- Turns the suction cups that lift board blanks in two lanes, 45 times a minute. It swings with three arms and turns 200 degrees against them, then back.
- Datum: the machine's middle, along the shaft.
- Three insert bearings, 25 mm bore, centred at -1,021.5, +86.5 and +1,021.5.
- Three toothed pulleys, 25 mm bore, 8 mm keyways, centred at -1,065, +43 and +1,065. Each is 32 mm wide with a hub on the side of its bearing.
- Four cup holders, 20 mm wide, 25 mm bore with 8 mm keyways. Two serve each lane (lane centres ±520) and must slide from 40 to 140 mm either side of the lane centre. All must point the same way.
- Each loaded holder weighs about 0.5 kg, and a blank 0.12 kg.
- Side walls stand at ±1,133.
- 20 needed a year.

Everything on this shaft has a 25 mm bore, so it is one plain ground bar, 0.03 mm under size, and pieces slide on from either end. It is 304 stainless, sawn to 2,166 mm. This runs 2 mm past the outer pulleys and stays 50 mm clear of the walls.

The longest span between bearings is 1,108 mm. Under its own 0.0385 N/mm and two loaded holders the bar sags about 0.3 mm there, which a soft cup takes up.

Three short keyseats, 20 mm long, take the pulleys' keys. The holders have to move, so each gets a keyseat 120 mm long, centred 90 mm from its lane's middle. A 20 mm key can then stand anywhere from 40 to 140 mm out. All seven seats are milled along one line, and this keeps the cups parallel without setting them.

The ends are left plain, as the mating bores carry the lead-ins.

CAD program (OpenSCAD, mm):

```openscad
// Cup shaft.

$fn = 96;

SIDES = [-1, 1];
SHAFT_PLAY = 0.03;
HALF = 1143;
PLATE = 10;
INNER = HALF - PLATE;
POST_WIDTH = 50;
LANE = 520;
CUP_SHAFT = 25;
CUP_HALF = 1083;
CENTRE_PLATE_Y = -POST_WIDTH / 2;
STATIONS = [[-INNER, 1], [CENTRE_PLATE_Y, 1], [INNER, -1]];  // for each pulley on the shaft, the plate face that its place is measured from, and the way from there to it
STAND_OFF = 84;
PULLEY_WIDTH = 32;
CUP_RANGE = [40, 140];

// DIN 6885 seats in a shaft along z. key: width, height, length.
module keyseats(d, key, places) {
    for (z = places)
        translate([key_floor(d, key), 0, z])
            rotate([0, 90, 0])
                linear_extrude(key[1])
                    hull()
                        for (s = SIDES)
                            translate([s * (key[2] - key[0]) / 2, 0])
                                circle(d = key[0]);
}

function key_floor(d, key) = d / 2 - (key[0] == 12 ? 5 : key[0] == 8 ? 4 : 3.5);

CUP_KEY = [8, 7, 20];
PICK_BELT_Y = [for (station = STATIONS) station[0] + station[1] * (STAND_OFF - PULLEY_WIDTH / 2)];
CLAMP_WAY = [CUP_KEY[0], CUP_KEY[1], CUP_RANGE[1] - CUP_RANGE[0] + CUP_KEY[2]];
CLAMP_WAY_Y = [for (s = SIDES, k = SIDES) s * LANE + k * (CUP_RANGE[0] + CUP_RANGE[1]) / 2];

difference() {
    cylinder(d = CUP_SHAFT - SHAFT_PLAY, h = 2 * CUP_HALF, center = true);  // too long for the lathe, so the lead-ins are in the bores
    keyseats(CUP_SHAFT, CUP_KEY, PICK_BELT_Y);
    keyseats(CUP_SHAFT, CLAMP_WAY, CLAMP_WAY_Y);
}
```
